Three of these walls tie together the two side plates of a low battery cart and hold up its top cover. All three should be one piece, although the middle one is fitted facing the other way. 1200 a year.

Measured from the cart's middle and the floor's top:
- side plates' inner faces at 283 each side; cover's underside at 150;
- a chain 24 wide, its centre 231 to the left, passes two of the walls between 5 and 130 high;
- a bundle of trunk cables within a 34 mm circle, centred 27.5 high in the middle;
- motor leads up to 9 mm thick pass up to 140 either side, about 105 to 118 high;
- bearing screws stand 4 mm proud of the side plates, 26 and 109 high, right at the wall;
- the cover takes M4 screws 190 from the middle, 17 behind the wall's face.

Each side plate carries about 5 kN at each lift bearing nearby.

A web with its top edge folded over does both jobs: the web ties the side plates, and the flange carries the cover. I laser-cut it from 4.76 mm S235, fold it at a 5 mm inside radius and weld it in. The web is 566 wide. The flange is 28 deep, enough for the tapped M4 holes 17 from the face.

Because the middle wall is turned round, every opening appears on both sides. The chain windows are 36 wide, 6 clear of the chain each side, and run from the floor to 132.5 high. That leaves the fold whole above them.

The motor leads get one slot, 300 x 28, centred 107.5 high. The trunk cables get a 40 mm hole, which leaves 34 inside a rubber grommet. Notches 12 deep and 20 high at the web's ends clear the bearing screws, so the web can meet the side plates over the rest of its height.

The part in build123d (millimetres):

```python
"""Cross member. Open for the chain, the motor leads, the trunk cables and the lift bearings' screws. z = 0 is 15.5 above the floor's top"""

import math
from build123d import *

T15 = 1.52
T2 = 1.9
T23 = 2.28
T35 = 3.42
T5 = 4.76
T6 = 6.35
BEND_R = {T15: 1.5, T2: 2, T23: 2.5, T35: 6.5, T5: 5, T6: 8}
Z_FLOOR, PACK_H = -15.5, 150
Z_TOP = Z_FLOOR + PACK_H
SIDE_IN = 283
CROSS_FLANGE = 28
CHAIN_WINDOW, CABLE_SLOT, CABLE_SLOT_Z, SCREW_NOTCH = (213, 249, 117), (300, 28), 92, (12, 20)
GROMMET_D = 40
GROMMET_Z = 12
CROSS_SCREW = (190, 17)
FLANGE_PITCH = 82.5
LIFT_Z = 52
UP = (0, 0, 1)
RIGHT = (1, 0, 0)
BACK = (0, 1, 0)
CUT, BOTH = Mode.SUBTRACT, (-1, 1)
UNDER_TOP = (Align.CENTER, Align.CENTER, Align.MAX)


def at(x, y, z, way=UP):
    """A place whose z points along way; on a level axis its x points up."""
    return Plane((x, y, z), x_dir=RIGHT if way[2] else UP, z_dir=way).location


def grid(centre, across, high=0):
    """Two or four points about a centre."""
    return [(centre[0] + i * across / 2, centre[1] + k * high / 2) for i in (BOTH if across else (0,)) for k in (BOTH if high else (0,))]


def polar(r, angle):
    return Vector(r * math.cos(angle), r * math.sin(angle))


def mirrored(points):
    return [(s * x, z) for s in BOTH for x, z in points]


def holes(d, points):
    with Locations(*points):
        Circle(d / 2, mode=CUT)


def windows(w, h, r, points):
    with Locations(*points):
        RectangleRounded(w, h, r, mode=CUT)


def patch(u0, u1, v0, v1, r=0, mode=Mode.ADD):
    with Locations(((u0 + u1) / 2, (v0 + v1) / 2)):
        RectangleRounded(abs(u1 - u0), abs(v1 - v0), r, mode=mode) if r else Rectangle(abs(u1 - u0), abs(v1 - v0), mode=mode)


def bore(d, deep, places):
    with Locations(*places):
        Cylinder(d / 2, deep, align=UNDER_TOP, mode=CUT)


def fold(start, end, heading, toward, t, high, angle=90):
    """A bend and its flange. start to end is where the flat stops, on the bend's outer face; high is the flange's straight length and the set-back of a square bend."""
    r, along = BEND_R[t], Vector(end) - Vector(start)
    with BuildSketch(Plane(start, x_dir=heading, z_dir=Vector(heading).cross(Vector(toward)))) as section:
        with Locations((0, r + t)):
            Circle(r + t)
            Circle(r, mode=CUT)
            Polygon((0, 0), *[polar(2 * (r + t), math.radians(k * angle / 2 - 90)) for k in range(3)], align=None, mode=Mode.INTERSECT)
        with Locations(Location((0, r + t), angle)):
            patch(0, high - r - t, -r - t, -r)
    extrude(section.sketch, along.length, dir=along.normalized())


def set_back(t):
    return BEND_R[t] + t


flat_top = Z_TOP - set_back(T5)
with BuildPart() as p:
    with BuildSketch(Plane.XZ):
        patch(-SIDE_IN, SIDE_IN, Z_FLOOR, flat_top)
        for s in BOTH:
            patch(s * CHAIN_WINDOW[0], s * CHAIN_WINDOW[1], Z_FLOOR - 20, CHAIN_WINDOW[2], 8, CUT)
            windows(2 * SCREW_NOTCH[0], SCREW_NOTCH[1], 4, grid((s * SIDE_IN, LIFT_Z), 0, FLANGE_PITCH))
        with Locations((0, CABLE_SLOT_Z)):
            SlotOverall(*CABLE_SLOT, mode=CUT)
        holes(GROMMET_D, [(0, GROMMET_Z)])
    extrude(amount=-T5)
    fold((-SIDE_IN, 0, flat_top), (SIDE_IN, 0, flat_top), UP, BACK, T5, CROSS_FLANGE)
    bore(4, T5, [at(x, y, Z_TOP) for x, y in mirrored([CROSS_SCREW])])

result = p.part
```
